We need the front wall of a drone's chassis, 12 a year. It closes the frame and carries the nose shell and a shelf of electronics, about 0.4 kg together with their centre some 70 mm ahead. Allow 5 g for a hard landing.

Take heights from the underside of the two corner blocks it is screwed to, and widths from the middle. The blocks are 16 mm wide, centred at ±104, with M3 threads at heights 40 and 54. Cross bars above and below leave 108 mm between them. The nose has M3 inserts at ±74, heights 15 and 91. The shelf takes 2.9 mm screws at ±42, same heights. The screws of nose and shelf come from behind. Leads pass forward through the shelf's back, which has an opening 50 wide and 34 high, centred at height 59.

Everything here lies in one plane, so a flat sheet will do. I rout it from 2 mm phenolic laminate: it is light, doesn't conduct where leads pass, and needs no tool at twelve a year.

The load is small. 0.4 kg at 5 g and 70 mm is 1.4 N m; even if only the two screws on each block, 14 mm apart, resisted it, each side would see about 50 N.

The outline is 224 by 107 mm. That covers the blocks to their outer faces and leaves 0.5 mm to each cross bar, so the plate never has to be forced in. The window repeats the shelf's 50 by 34 mm opening. Its corners have 8 mm radii, which a 6 mm cutter runs round without stopping, and which leave no notch to start a crack. All twelve holes are 3.4 mm, for both screw sizes, so one drill does them and the nose can be shifted slightly to fit.

The model, in CadQuery:

```python
"""Bulkhead. Closes the front cross frame and carries nose and avionics; drawn flat."""

import cadquery as cq

CLEAR = {3: 3.4, 4: 4.5}
PLATE = 2
DECK_Z = 257
DECK_TOP = DECK_Z + PLATE
RAIL_X = 104
BLOCK_W = 16
HALF_W = RAIL_X + BLOCK_W / 2
BULKHEAD_SCREWS_Z = (311, 325)
CORNER_R = 4  # outside corners of the plate; those of the window are twice as wide
YOKE_T = 12
YOKE_TOP_Z = 379  # underside of the upper yoke
BLOCK_Z = DECK_TOP + YOKE_T
NOSE_SCREWS = [(x, z) for x in (-74, 74) for z in (286, 362)]
SHELF_SCREWS = [(x, z) for x in (-42, 42) for z in (286, 362)]
BULKHEAD_EYE = (50, 34, 330)  # width, height and level of the cable window

BLOCK_H = YOKE_TOP_Z - BLOCK_Z
BULKHEAD_SCREWS = [(s * RAIL_X, z) for s in (-1, 1) for z in BULKHEAD_SCREWS_Z]

plate = (
    cq.Workplane("XY")
    .center(0, BLOCK_H / 2)
    .rect(2 * HALF_W, BLOCK_H - 1)
    .extrude(PLATE)
    .edges("|Z")
    .fillet(CORNER_R)
)
window = (
    cq.Workplane("XY")
    .center(0, BULKHEAD_EYE[2] - BLOCK_Z)
    .rect(*BULKHEAD_EYE[:2])
    .extrude(PLATE)
    .edges("|Z")
    .fillet(2 * CORNER_R)
)
screws = (
    cq.Workplane("XY")
    .pushPoints([(x, z - BLOCK_Z) for x, z in BULKHEAD_SCREWS + NOSE_SCREWS + SHELF_SCREWS])
    .circle(CLEAR[3] / 2)
    .extrude(PLATE)
)

result = plate.cut(window).cut(screws)
```
